This panel closes a bedroom chest of drawers and carries what people put on it. Sizes in mm, measured from the case's front plane and its centre line.

- Finished outline 866 wide and 440 deep, flush with the sides. The front and both end edges are each covered by a strip 2 thick.
- It lies on two sides, each 20 thick with outer faces 866 apart. Each side has four 8 mm pins standing 12 up, on its middle line, at 64, 160, 256 and 352.
- Two rails between the sides lie against its underside, at 0 to 45 and 379 to 424.
- The back panel is 6 thick and 840.5 wide, with its inner face at 424. It stands 6.5 above the sides and must be held and hidden.
- Load: 450 N at mid-span.
- Thickness up to 25.
- Dry winters, damp summers; it must match oak furniture.
- 600 a year.

Oak-veneered plywood suits this panel, since a solid oak board 440 deep would move about 4 mm across the grain between seasons. The strips take 2 mm from three edges, so the core is 862 × 438.

At 20 thick, with no help from the rails, the load gives 450 × 826 / 4 = 92,925 N mm. Divided by 438 × 20² / 6 that is about 3.2 MPa, which is low for plywood.

The back enters a groove 6.5 wide and 8 deep, which leaves 1.5 above its edge. The groove is 848.5 long, so its round routed ends lie beyond the panel's corners. It stops 6.75 short of each end of the core and stays hidden over the sides.

Eight holes of 8.1, 13 deep, take the pins with 1 mm for glue and leave 7 mm of board above. The underside is otherwise flat for the rails. Routing and drilling are done on a CNC machine.

The part in OpenSCAD (millimetres):

```openscad
// Top.

$fn = 96;

WIDTH = 866;
DEPTH = 440;
PANEL = 20;  // rails, and boards with their veneers
LIP = 2;  // solid oak lipping on the boards' show edges
INNER = WIDTH - 2 * PANEL;
THIN = 6;  // back and drawer bottoms
// the thin panels' room in thickness, and in length and width
GROOVE_W = THIN + 0.5;
THIN_PLAY = 1.5;
// the back's inner face and its groove's depth
BACK_FACE = DEPTH - 16;
BACK_GROOVE = 8;
BACK_Y = BACK_FACE + GROOVE_W / 2;
BACK_W = INNER + 2 * BACK_GROOVE - THIN_PLAY;
RUN_OUT = 4;  // a stopped groove runs past its panel's corner
DOWEL_D = 8;
DOWEL_HOLE = DOWEL_D + 0.1;
GLUE_ROOM = 1;
IN_FACE = 12;  // a case dowel's length in the face of a board
FACE_BORE = IN_FACE + GLUE_ROOM;
PANEL_DOWELS = [64, 160, 256, 352];
BOTH = [-1, 1];
EPS = 0.01;

module groove() {
    translate([0, BACK_Y, -EPS])
        linear_extrude(BACK_GROOVE + EPS)
            hull()
                for (s = BOTH)
                    translate([s * (BACK_W + 2 * RUN_OUT - GROOVE_W) / 2, 0])
                        circle(d = GROOVE_W);
}

module bores() {
    for (s = BOTH, y = PANEL_DOWELS)
        translate([s * (WIDTH - PANEL) / 2, y, -EPS])
            cylinder(h = FACE_BORE + EPS, d = DOWEL_HOLE);
}

module top() {
    difference() {
        translate([-(WIDTH - 2 * LIP) / 2, LIP, 0])
            cube([WIDTH - 2 * LIP, DEPTH - LIP, PANEL]);
        groove();
        bores();
    }
}

top();
```
